A tube truss stiffens each side of a drone's fuselage. This strut is the diagonal between its upper and lower tubes, just by the main landing gear. In a 2.5 g landing it sees about 1.8 kN, as a push or a pull.

Take the upper bolt as datum. The lower bolt is 82 mm further forward and 179 mm down. Both tubes are 16 mm in diameter. The upper one passes on the inboard side of the strut and the lower one on the outboard side, with 15 mm between their facing sides. At each end an M5 bolt, in a spacer sleeve of 7 mm outside diameter, runs across through strut and tube. It sits inside the skin, near the engine bay. Ten a year.

The space between the two truss tubes is 15 mm, so a 15 mm square tube fills it and touches both, with no packing. Its flat sides also give the bolts square seats. Stock 6061 tube with a 1.5 mm wall is sawn to length and drilled in a jig.

The bolts are √(82² + 179²) = 197 mm apart. Over that length the tube would buckle only at about 44 kN, so the ends decide. Each 7.2 mm hole leaves 59 mm², or 30 MPa at 1.8 kN. The tubes pull 15.5 mm off the strut's axis, and that bending adds up to 140 MPa. 6061-T6 yields at about 240 MPa.

The sleeves keep the bolts from crushing the thin walls. The tube runs 12 mm past each hole, which makes it 221 mm long. The ends are cut square, because nothing butts against them.

The model, in build123d:

```python
"""Short strut."""

from build123d import *

STAY_WALL = 1.5
STRUT = 15
STAYS = {"side longeron": ((560, 168, 806), (-1112, 62, 835)), "upper longeron": ((125, 137, 985), (-1352, 41, 1018))}  # front end, aft end
STRUTS = {"Long strut": ((110, 335), (-185, -410)), "Short strut": ((-552, -470),)}  # x of their bolts in the upper and the side longeron
DOWN = (Align.CENTER, Align.CENTER, Align.MAX)
SLEEVE_HOLE = {5: 7.2, 6: 8.2, 8: 10.2}  # by screw: a bonded sleeve keeps it from crushing a tube or wood


def holes(places, diameter, depth, above=0.0):
    with Locations(*[place * Pos(0, 0, above) for place in places]):
        Cylinder(diameter / 2, depth + above, align=DOWN, mode=Mode.SUBTRACT)


def box_tube(width, height, wall, start, end):
    """A square tube along x."""
    with BuildPart() as tube:
        with BuildSketch(Plane.YZ.offset(start)):
            Rectangle(width, height)
            Rectangle(width - 2 * wall, height - 2 * wall, mode=Mode.SUBTRACT)
        extrude(amount=end - start)
    return tube.part


def strut_ends(pair):
    """The two bolts of a right strut, which lies between the longerons."""
    (_, inner, high), (_, outer, low) = STAYS["upper longeron"][0], STAYS["side longeron"][0]
    return [Vector(x, -(inner + outer) / 2, z) for x, z in zip(pair, (high, low))]


name = "Short strut"

top, foot = strut_ends(STRUTS[name][0])
span = (foot - top).length
with BuildPart() as tube:
    add(box_tube(STRUT, STRUT, STAY_WALL, -12, round(span) + 12))
    holes([Pos(x, 0, STRUT / 2) for x in (0, span)], SLEEVE_HOLE[5], STRUT)

result = tube.part
```
